Cooling water enters and leaves each crimper roll at one shaft end: in through a fixed siphon tube on the axis, back around it. The water head joins both ways to 8 mm tubes. Flow is 2 l/min at 3 bar.

From the end cover's face, inward: the cover's bore is 42 mm across and 18 mm deep, with 3 mm drain holes centred at 3.5 mm. Leakage must reach them. The turning shaft end, 25 mm outside and 14 mm inside, stops at 2 mm. A 25 x 35 x 7 mm pressure seal runs on it. The siphon tube is 8 mm outside and 6 mm inside. Four M4 threads stand on a 38 mm square.

Outward, the hood leaves 52 mm. The G1/8 tube fittings are 24 mm long. On both rolls, one above the other, the tubes leave toward the inlet and away from the other roll. We need 80 a year.

Seal and siphon tube must share the shaft's axis, so spigot, seal seat and tube seat are turned in one chucking. The outside is then milled to 52 mm square. Brass C360 cuts easily, doesn't rust and lets the tube be soldered in, 8 mm deep.

- **Side ports:** the body is 19 mm thick. With a fitting on its end it would take 43 of the 52 mm, and an 8 mm tube can't bend in the other 9.
- **Both rolls:** the ports stand at right angles and the screws on a square. A quarter turn suits the same head to the other roll.
- **Seal:** pressure pushes it toward the roll with 0.3 x π/4 x (35² - 25²) = 141 N. A circlip groove behind it takes that.
- **Neck:** it is 40 mm across, so leakage has 1 mm all round to reach the drains. Only the last 2 mm fit the 42 mm bore and centre the head.

The model, in CadQuery:

```python
"""Water head. The feed port looks along its own -x, the return along its own -y.

z runs outward along the shaft's axis from the middle of the roll; the end cover's face lies at z = 128 (HEAD_AT).
"""

import cadquery as cq

CLEAR = {4: 4.5, 5: 5.5, 6: 6.6, 8: 9, 10: 11}  # ISO 273 medium
SINK_D = {4: 8, 5: 9, 6: 11, 8: 14.5, 10: 17.5}
SINK = {4: 4.5, 5: 5.5, 6: 6.5, 8: 8.5, 10: 11}
POINT = 0.3  # a drill's point, in diameters
G18 = 9.73
G18_DEPTH = 8.5
G18_CORE = 8.8
RUN = 0.04
SEAL_W = 7
TAIL_D = 25
TAIL_SEAL_D = 35
NECK_AT = 110.5
CIRCLIP_D = 37
CIRCLIP_GROOVE = (NECK_AT + 3, NECK_AT + 4.6)
WATER_SEAL_AT = CIRCLIP_GROOVE[1]
HEAD_AT = 128
HEAD_W, HEAD_T, HEAD_SPIGOT_D, HEAD_SCREWS = 52, 19, 42, 38
RETURN_AT, FEED_AT = 137.5, 139.5
SIPHON_D = 8
SIPHON_BORE = 6
SIPHON_SEAT = 8
SIPHON_SEAT_D = SIPHON_D + 0.03
RETURN_Y, PORT_D, PORT_DRILLED = -9.5, 5, G18_DEPTH + 2.5


def bore(z, d, depth):
    """A flat-ended bore up the z axis."""
    return cq.Workplane("XY", origin=(0, 0, z)).circle(d / 2).extrude(depth)


def turned(plane, mouth, profile):
    """Revolves a profile of (depth, diameter) corners about the plane's x, from the mouth inward."""
    return (
        cq.Workplane(plane, origin=mouth)
        .polyline([(depth, d / 2) for depth, d in profile])
        .close()
        .revolve(360, (0, 0, 0), (1, 0, 0))
    )


def siphon_bore(y, depth):
    return turned("ZX", (0, y, HEAD_AT), [
        (0, 0),
        (0, SIPHON_BORE),
        (depth, SIPHON_BORE),
        (depth + POINT * SIPHON_BORE, 0),
    ])


def port(plane, mouth, reach):
    """A G1/8 port: thread, core with its drill point, and the passage behind it."""
    return turned(plane, mouth, [
        (0, 0),
        (0, G18),
        (G18_DEPTH, G18),
        (G18_DEPTH, G18_CORE),
        (PORT_DRILLED, G18_CORE),
        (PORT_DRILLED + POINT * (G18_CORE - PORT_D), PORT_D),
        (reach, PORT_D),
        (reach, 0),
    ])


half, neck = HEAD_W / 2, HEAD_SPIGOT_D - 2
spigot = HEAD_SPIGOT_D - RUN

head = (
    cq.Workplane("XY", origin=(0, 0, HEAD_AT))
    .box(HEAD_W, HEAD_W, HEAD_T, centered=(True, True, False))
    .edges("|Z")
    .chamfer(3)
)
head = head.union(
    cq.Workplane("XZ")
    .polyline([
        (0, NECK_AT),
        (neck / 2, NECK_AT),
        (neck / 2, HEAD_AT - 3),
        (spigot / 2, HEAD_AT - 2),
        (spigot / 2, HEAD_AT),
        (0, HEAD_AT),
    ])
    .close()
    .revolve(360, (0, 0, 0), (0, 1, 0))
)

# The seal's bore, its lead-in and the circlip groove
head = head.cut(bore(NECK_AT, TAIL_SEAL_D, WATER_SEAL_AT + SEAL_W - NECK_AT))
head = head.cut(bore(NECK_AT, TAIL_D + 3, HEAD_AT - NECK_AT))
head = head.faces("<Z").edges(cq.selectors.RadiusNthSelector(0)).chamfer(0.8)
head = head.cut(bore(CIRCLIP_GROOVE[0], CIRCLIP_D, CIRCLIP_GROOVE[1] - CIRCLIP_GROOVE[0]))

# The siphon's seat and the two water ways
head = head.cut(bore(HEAD_AT, SIPHON_SEAT_D, SIPHON_SEAT))
head = head.cut(siphon_bore(0, FEED_AT - HEAD_AT + 3))
head = head.cut(siphon_bore(RETURN_Y, RETURN_AT - HEAD_AT + 3))
head = head.cut(port("XY", (-half, 0, FEED_AT), half))
head = head.cut(port("YZ", (0, -half, RETURN_AT), half + RETURN_Y))

head = (
    head.faces(">Z")
    .workplane(origin=(0, 0, 0))
    .rarray(HEAD_SCREWS, HEAD_SCREWS, 2, 2)
    .cboreHole(CLEAR[4], SINK_D[4], SINK[4])
)

result = head
```
